Design the pin on which a robot's wheel arm rocks. It passes through a steel fork with two ears, each 5 mm thick with a reamed 12 mm hole. Take the outer face of the ear on the wheel's side as zero: the other ear's outer face is at 58 mm, and a chassis wall stands at 64 mm. Between the ears the arm turns on two 12 mm plain plastic bushes, each 12 mm long, whose outer ends are 47 mm apart. The load is 690 N across the pin and a twist of 25 N·m that tilts the arm sideways, with 4 degrees of rocking each way. It goes in from the wheel's side before the wall is fitted, must not creep out, and must come out again for service. Floors are wet at times. Yearly need: 3,000.

The bushes' middles are 35 mm apart, so the worse one carries 690 / 2 + 25,000 / 35 = 1,060 N. Over a lever of about 9 mm to its ear that bends the pin with 9.5 N·m at most: 56 MPa on 12 mm. Plain C45 is ample, turned from bar in one chucking, then blackened and oiled against damp; the black layer alone hardly stops rust.

The shank is 11.95 mm, a running fit in the 12 mm bushes. A head 16 mm across and 3 mm thick stops it at the near ear. At the far end a 1.15 mm groove, 9 mm at its root, takes a standard E-clip, which comes off with a screwdriver. The groove starts at 58.8 mm, so the fork has 0.8 mm of play and the clip can always snap in.

The pin ends at 62.8 mm. That leaves 2.85 mm of metal behind the groove, including a 1 mm chamfer to lead it through the bushes, and 1.2 mm of air to the wall.

The model, in build123d:

```python
"""Pivot pin. z = 0 is the outer face of the ear on the wheel's side, under the head; the shank runs toward -z, so the far ear's outer face lies at z = -58."""

from build123d import *

THICK = 5
ARM_W = 45
PIN_D = 12
BUSH = (14, 12, 20, 1)  # outside, length, flange, flange thickness
FORK_W = ARM_W + 2 * BUSH[3] + 2 * THICK + 1


def outline(points):
    """A face through corners (u, v) or (u, v, radius)."""
    with BuildSketch() as sketch:
        with BuildLine():
            Polyline(*(p[:2] for p in points), close=True)
        make_face()
        for u, v, radius in (p for p in points if len(p) == 3):
            fillet(sketch.vertices().sort_by_distance((u, v, 0))[0], radius)
    face = sketch.face()
    return face if face.normal_at().Z > 0 else -face


def turned(points, angle=360):
    """A section (r, z), revolved about z."""
    return Solid.revolve(Plane.XZ * outline(points), angle, Axis.Z)


PIN_GRIP = FORK_W + 0.8
PIN_HEAD, PIN_GROOVE, PIN_END, PIN_PLAY = (16, 3), (9, 1.15), 4, 0.05  # the groove takes a DIN 6799 9 clip
PIN_PROFILE = [(PIN_D - PIN_PLAY - 2, -PIN_GRIP - PIN_END), (PIN_D - PIN_PLAY, 1 - PIN_GRIP - PIN_END), (PIN_D - PIN_PLAY, 0), (PIN_HEAD[0], 0), (PIN_HEAD[0], PIN_HEAD[1] - 0.5), (PIN_HEAD[0] - 1, PIN_HEAD[1])]

with BuildPart() as pin:
    add(turned([(0, PIN_PROFILE[0][1]), *((d / 2, z) for d, z in PIN_PROFILE), (0, PIN_HEAD[1])]))
    with BuildSketch(Plane.XY.offset(-PIN_GRIP)):
        Circle(PIN_D)
        Circle(PIN_GROOVE[0] / 2, mode=Mode.SUBTRACT)
    extrude(amount=-PIN_GROOVE[1], mode=Mode.SUBTRACT)

result = pin.part
```
